A closed cabinet for two controllers, under 3 kg together, stands on a truck's 15 mm steel deck and needs a bottom that joins its walls to the deck and lets the cables through. Measured from the closed wall's outer face and the cabinet's centre line, the deck has M6 threads at 25 and 118 mm, 70 mm to each side, and a cable window from 14 to 126 mm, 100 mm wide. The walls are one 3 mm sheet bent round three sides, 190 mm wide and 143 mm deep outside, with 7 mm outer corners; a door closes the fourth side with four M5 screws, the lower two 82 mm from the centre line and 5 mm above the deck. Sixty a year are built.

The door's lower screws enter the floor from its edge, and that sets the thickness: with 10 mm, an M5 thread at mid-height keeps 2.5 mm of steel above and below. Thin sheet would have needed a bent flange with nuts.

So the floor is a flat plate, laser-cut from 10 mm S235 to the cabinet's outline of 190 × 143 mm, with the same 7 mm corners as the bent wall, which stands on it and is welded. The cable opening repeats the deck's window, 100 × 112 mm with 15 mm corners, so no edge stands into the cables' way.

Four 6.6 mm holes take the deck screws. They lie between the opening and the side walls, with 17 mm from an M6 head to the wall, and are reached from inside through the open door.

CAD program (build123d, mm):

```python
"""Cabinet floor."""

from build123d import *

LEFT, BACK, UP = Vector(1, 0, 0), Vector(0, 1, 0), Vector(0, 0, 1)
FORE = -BACK
SIDES = (1, -1)
CUT = Mode.SUBTRACT
STANDING = (Align.CENTER, Align.CENTER, Align.MIN)
PITCH = {3: 0.5, 4: 0.7, 5: 0.8, 6: 1, 8: 1.25, 10: 1.5, 12: 1.75, 16: 2, 24: 1.5}
PASS = {3: 3.4, 4: 4.5, 5: 5.5, 6: 6.6, 8: 9, 10: 11, 12: 13.5, 16: 17.5}
CABINET_X = -345
CABINET_Y = 1292
CABINET_W = 190
CABINET_D = 143


def at(origin, z=UP, x=None):
    """A place with its z along z; on a wall its y points up."""
    z = Vector(z)
    return Location(Plane(origin, x_dir=x or (LEFT if abs(z.Z) > 0.9 else UP.cross(z)), z_dir=z))


def both_sides(*half):
    """An outline from its +x half."""
    return [*half, *((-c[0], *c[1:]) for c in reversed(half))]


def shape(*corners):
    """A face through corners; a third number rounds that corner."""
    with BuildSketch() as face:
        Polygon(*[c[:2] for c in corners], align=None)
        for x, y, radius in (c for c in corners if len(c) == 3 and c[2]):
            fillet(face.vertices().sort_by_distance((x, y, 0))[0], radius)
    return face.sketch


def rect(x0, x1, y0, y1, r=0, mode=Mode.ADD):
    add(shape((x0, y0, r), (x1, y0, r), (x1, y1, r), (x0, y1, r)), mode=mode)


def holes(d, points):
    with Locations(*[tuple(p) for p in points]):
        Circle(d / 2, mode=CUT)


def boss(d, length, points, along=UP, mode=Mode.ADD):
    with Locations(*[at(Vector(p), along) for p in points]):
        Cylinder(d / 2, length, align=STANDING, mode=mode)


def bore(d, length, points, along=UP):
    boss(d, length, points, along, CUT)


def drilled(d, depth, points, along):
    """Blind holes that end in the drill's point."""
    bore(d, depth, points, along)
    with Locations(*[at(Vector(p) + along * depth, along) for p in points]):
        Cone(d / 2, 0, 0.3 * d, align=STANDING, mode=CUT)


def tapped(d, depth, points, along):
    """Blind threads, drilled three pitches deeper."""
    drilled(round(d - PITCH[d], 1), depth + 3 * PITCH[d], points, along)
    bore(d, depth, points, along)


CABINET_SCREWS = [(CABINET_X + s * 70, CABINET_Y + y) for s in SIDES for y in (25, 118)]
floor = True

w = CABINET_W / 2
with BuildPart() as part:
    with BuildSketch():
        add(shape(*both_sides((w, 0, 7), (w, CABINET_D))))
        if floor:
            rect(-50, 50, 14, 126, 15, CUT)
            holes(PASS[6], [(x - CABINET_X, y - CABINET_Y) for x, y in CABINET_SCREWS])
    extrude(amount=10)
    tapped(5, 10, [(s * 82, CABINET_D, 5) for s in SIDES], FORE)

result = part.part
```
